- The last gear of a robot's lift drive. It turns a scissor link about the pin where two links cross.
- Pin: 9 mm steel, which turns with the link.
- Driving pinion: 12 teeth, module 1, 20 degrees, profile shift +0.3, hardened steel, 12.7 mm wide. Its axis is 38.1 mm from the pin's, and its teeth end 0.8 mm short of the link's face.
- Link: flat sheet with 4.6 mm square holes every 12.7 mm along a line through the pin. The gear must be fixed to it without slip.
- Axial room: 12.9 mm between the link's face and a plastic bearing's boss, which is 14 mm across and surrounds the pin. Beside the boss, out to 30 mm from the pin's axis, there is 16.7 mm.
- Load: 800 N at the teeth when the motor stalls, about 25 N m. The swing is 105 degrees.
- Every gram is lifted, so keep it light.
- Dry, indoors. Two a year.

At stall the teeth see 800 / (11.9 × 1 × 0.4) = about 170 MPa, with 11.9 mm of width in mesh and 0.4 as the form factor. That rules out acetal. 7075-T6 aluminium bears it at a third of steel's weight. The blank is turned and reamed from bar, drilled in a jig, and hobbed on its bore so that the teeth run true to the pin.

With 12 teeth on the pinion, 64 teeth give a 38.0 mm centre distance. A shift of −0.2 against the pinion's +0.3 opens it to the 38.1 mm needed. The gear is 12.7 mm thick, which leaves 0.2 mm of end play. It meets 11.9 mm of the pinion's width, as the pinion stops 0.8 mm short of the link.

The bore is 9.05 mm. Two 4.4 mm bolt holes at 25.4 mm radius meet the link's holes; at stall each bolt carries about 500 N. The button heads stand 2.2 mm off the gear's face, beside the bearing's boss: 14.9 mm of the 16.7 mm there.

Six 16 mm holes at 19 mm radius take out weight. They leave a 3.55 mm rim under the tooth roots and 3 mm webs.

CAD program (build123d, mm):

```python
"""Lift gear. Bolted to the outer link, on the crossing pin"""

import math
from build123d import *

P = 12.7  # pitch of the hole grid
CLEAR = 4.4  # round hole that passes a screw, or lets a shaft turn
LEAD_IN = 0.5  # chamfer of bores and shaft ends
MODULE, PRESSURE, BACKLASH = 25.4 / 24, 20, 0.16  # 24 diametral pitch
GEAR_W = 12.7
LIFT_MODULE = 1
LIFT_TEETH = 64
LIFT_SHIFT = -0.2
LIFT_BORE, LIFT_BOLT_R, LIFT_VENT_D, LIFT_VENT_R = 9.05, 2 * P, 16, 19  # of the lift gear


def polar(r, degrees):
    return r * math.cos(math.radians(degrees)), r * math.sin(math.radians(degrees))


def teeth_outline(teeth, module=MODULE, shift=0):
    """Involute teeth; the first stands a quarter pitch off x, so that two like gears mesh with their holes in line."""
    pitch = module * teeth / 2
    base, root, tip = pitch * math.cos(math.radians(PRESSURE)), pitch + (shift - 1.25) * module, pitch + (shift + 1) * module
    involute = lambda r: math.degrees(math.tan(a := math.acos(min(base / r, 1))) - a)
    thicker = shift * module * math.tan(math.radians(PRESSURE)) - BACKLASH / 4
    half = lambda r: 90 / teeth + math.degrees(thicker / pitch) + involute(pitch) - involute(r)
    foot = max(base, root)
    with BuildSketch() as tooth:
        with BuildLine():
            for side in (-1, 1):
                ThreePointArc(*[polar(r, side * half(r)) for r in (foot, (foot + tip) / 2, tip)])
                Line(polar(root - 1, side * half(foot)), polar(foot, side * half(foot)))
            for r, angle in ((tip, half(tip)), (root - 1, half(foot))):
                Line(polar(r, -angle), polar(r, angle))
        make_face()
    with BuildSketch() as outline:
        Circle(root)
        with PolarLocations(0, teeth, 90 / teeth):
            add(tooth.sketch)
    return outline.sketch


def countersinks(d, length):
    """The lead-ins at both ends of a bore that lies about z = 0."""
    with BuildPart() as cones:
        with Locations((0, 0, length / 2)):
            Cone(1, d / 2, d / 2 - 1, align=(Align.CENTER, Align.CENTER, Align.MAX))
        mirror(about=Plane.XY)
    return cones.part


with BuildPart() as part:
    extrude(teeth_outline(LIFT_TEETH, LIFT_MODULE, LIFT_SHIFT), amount=GEAR_W / 2, both=True)
    with PolarLocations(LIFT_BOLT_R, 2):
        Cylinder(CLEAR / 2, GEAR_W, mode=Mode.SUBTRACT)
    with PolarLocations(LIFT_VENT_R, 6, 30):
        Cylinder(LIFT_VENT_D / 2, GEAR_W, mode=Mode.SUBTRACT)
    Cylinder(LIFT_BORE / 2, GEAR_W, mode=Mode.SUBTRACT)
    add(countersinks(LIFT_BORE + 2 * LEAD_IN, GEAR_W), mode=Mode.SUBTRACT)

result = part.part
```
